In a dry vacuum pump this plate circles at 2.5 mm radius, 3,300 rpm, without turning. Its spiral wall pushes gas inward. Datum: centre of its front floor, z rearward; mm.
- Channel: 7.6 wide, 18 deep; gaps 0.1 a side before coating, 0.15 at the tips. Centreline: 18 quarter circles about the corners of a 2.5 square, radii 5 to 47.5 in steps of 2.5, from (1.25, −3.75), anticlockwise from behind. The wall ends with the 18th; the channel runs on for 1.2 quarter circles more, to let the gas in.
- Tip seal 1.35 × 1.5 on 1.5 foam, squeezed a third.
- Crank bearing on the axis: 40 outside, 17.5 wide, rear face at z = 25.2, clamped by a plate with six M4 on radius 30. Ahead of its inner ring: a washer on the crank pin, 23 across, 3 thick.
- Three bearings, 15 × 5, on radius 29.5 at 90°, 210° and 330°, flush with z = 25.
- Bellows sleeve, bore 80.05, from z = 6 to 25.2, on a 76 × 2 O-ring.
- Room air pushes it forward with 680 N; about 70 °C.
- Surrounding bore: 112.
- Yearly need: 3,000.

Every gram here shakes the pump, so the plate is aluminium 6061-T6, turned and then milled, with 25 µm of hard anodising against wear. The four bearing seats are plugged in the bath and stay bare: the film would narrow them by 0.025 mm, and the small bearings' interference would grow from 0.015 to 0.04 mm. The model gives these seats their finished sizes.

The wall is 7.6 − 5 − 0.2 = 2.4 mm thick. With 1 bar across its 18 mm height, it sees 17 MPa at the root. The groove in its top, 1.5 × 2.35, holds seal and foam.

The plate is 102 mm across and sweeps 107 in the 112 bore. It is 6 mm thick at the rim, and an 80 mm boss behind it carries the bearings and the bellows sleeve.

The crank bearing's seat is 39.97 mm, a shrink fit, which eases when the aluminium is warm. The seat is 17.3 deep, so the ring stands out 0.2 and the plate clamps it. A 34 mm recess ahead of the bearing clears its inner ring, leaves 0.7 mm ahead of the washer and a 4 mm floor. The three small seats sit between the M4 holes, with a relief ahead of each inner ring.

The model, in CadQuery:

```python
"""Orbiting scroll."""

import math
import cadquery as cq

LEAD = 0.5


def circle_of(radius, count, start=0):
    return [(radius * math.cos(a), radius * math.sin(a)) for k in range(count) for a in [math.radians(start + 360 * k / count)]]


def slope(degrees):
    return math.tan(math.radians(degrees))


THROW = 2.5
PITCH = 10
FLANK_GAP = 0.1
WRAP_H = 18
WALL_T = PITCH / 2 - THROW - FLANK_GAP
FIRST_R, PHASE = PITCH / 2, 270  # radius and start angle of the innermost quarter turn
WRAP_END = 18
GROOVE_RUN = (1, 17.5)
GROOVE_W = 1.5
GROOVE_H = 2.35
GLAND_W = 2.7
GLAND_H = 1.5
B3203 = (17, 40, 17.5, 24)
B696 = (6, 15, 5, 8.9)
BIG_BORE = B3203[1] - 0.03  # finished size, like SYNC_BORE: the bearing seats are masked from the anodising
SYNC_BORE = B696[1] - 0.015
NIP = 0.2
ORBIT_D, ORBIT_PLATE, ORBIT_BACK_D, ORBIT_T, ORBIT_FLOOR, ORBIT_GLAND_Z, SHOULDER_D = 102, 6, 80, 25, 4, 9, 34
SYNCS = circle_of(29.5, 3, 90)
SYNC_RELIEF = 12
FLANGE_SCREWS = circle_of(30, 6)


def polar(radius, degrees):
    a = math.radians(degrees)
    return cq.Vector(radius * math.cos(a), radius * math.sin(a), 0)


def spiral(start, end, side=0):
    """Start, middle and end of each arc of the spiral; side moves it outward."""
    arcs = []
    for k in range(int(start), math.ceil(end)):
        centre = polar(PITCH / 8 * math.sqrt(2), PHASE + 90 * k + 135)
        a, b = max(k, start), min(k + 1, end)
        arcs.append([centre + polar(FIRST_R + k * PITCH / 4 + side, PHASE + 90 * t) for t in (a, (a + b) / 2, b)])
    return arcs


def band(start, end, width, z=0):
    """A strip along the spiral, with round ends, drawn at height z."""
    outer, inner = spiral(start, end, width / 2), spiral(start, end, -width / 2)

    def cap(a, b):
        d = a - b
        return (a + b) * 0.5 + cq.Vector(-d.y, d.x, 0) * 0.5

    first, last = outer[0][0], outer[-1][2]
    strip = cq.Workplane("XY", origin=(0, 0, z)).moveTo(first.x, first.y)
    for _, middle, b in outer:
        strip = strip.threePointArc(middle.toTuple()[:2], b.toTuple()[:2])
    strip = strip.threePointArc(cap(last, inner[-1][2]).toTuple()[:2], inner[-1][2].toTuple()[:2])
    for a, middle, _ in reversed(inner):
        strip = strip.threePointArc(middle.toTuple()[:2], a.toTuple()[:2])
    return strip.threePointArc(cap(inner[0][0], first).toTuple()[:2], first.toTuple()[:2]).close()


def turned(profile):
    """A solid of revolution about z, from (diameter, z) points."""
    return cq.Workplane("XZ").polyline([(d / 2, z) for d, z in profile]).close().revolve(360, (0, 0, 0), (0, 1, 0))


def ring(inner, outer, z0, z1):
    return turned([(inner, z0), (outer, z0), (outer, z1), (inner, z1)])


def tapped(d, pitch, depth, spare=2):
    """A blind tapped hole, down from z = 0."""
    core = d - pitch
    return turned([(0, 0), (d, 0), (d, -depth), (core, -depth), (core, -depth - spare), (0, -depth - spare - core / 2 * slope(20))])


def mouth(d, z=0):
    """Profile of a seat's lead-in, down from z."""
    return [(d + 2 * LEAD, z), (d, z - LEAD)]


def sync_seat():
    d, depth = SYNC_BORE, B696[2]
    return turned([(0, 0), *mouth(d), (d, -depth), (SYNC_RELIEF, -depth), (SYNC_RELIEF, -depth - 1), (0, -depth - 1)])


seat = ORBIT_T + NIP - B3203[2]
scroll = (
    turned([(0, 0), (ORBIT_D, 0), (ORBIT_D, ORBIT_PLATE), (ORBIT_BACK_D, ORBIT_PLATE), (ORBIT_BACK_D, ORBIT_T - LEAD), (ORBIT_BACK_D - 2 * LEAD, ORBIT_T),
            *mouth(BIG_BORE, ORBIT_T), (BIG_BORE, seat), (SHOULDER_D, seat), (SHOULDER_D, ORBIT_FLOOR), (0, ORBIT_FLOOR)])
    .union(band(0, WRAP_END, WALL_T).extrude(-WRAP_H))
    .cut(band(*GROOVE_RUN, GROOVE_W, z=-WRAP_H).extrude(GROOVE_H))
    .cut(ring(ORBIT_BACK_D - 2 * GLAND_H, ORBIT_D, ORBIT_GLAND_Z, ORBIT_GLAND_Z + GLAND_W))
)
for x, y in SYNCS:
    scroll = scroll.cut(sync_seat().translate((x, y, ORBIT_T)))
for x, y in FLANGE_SCREWS:
    scroll = scroll.cut(tapped(4, 0.7, 10).translate((x, y, ORBIT_T)))

result = scroll
```
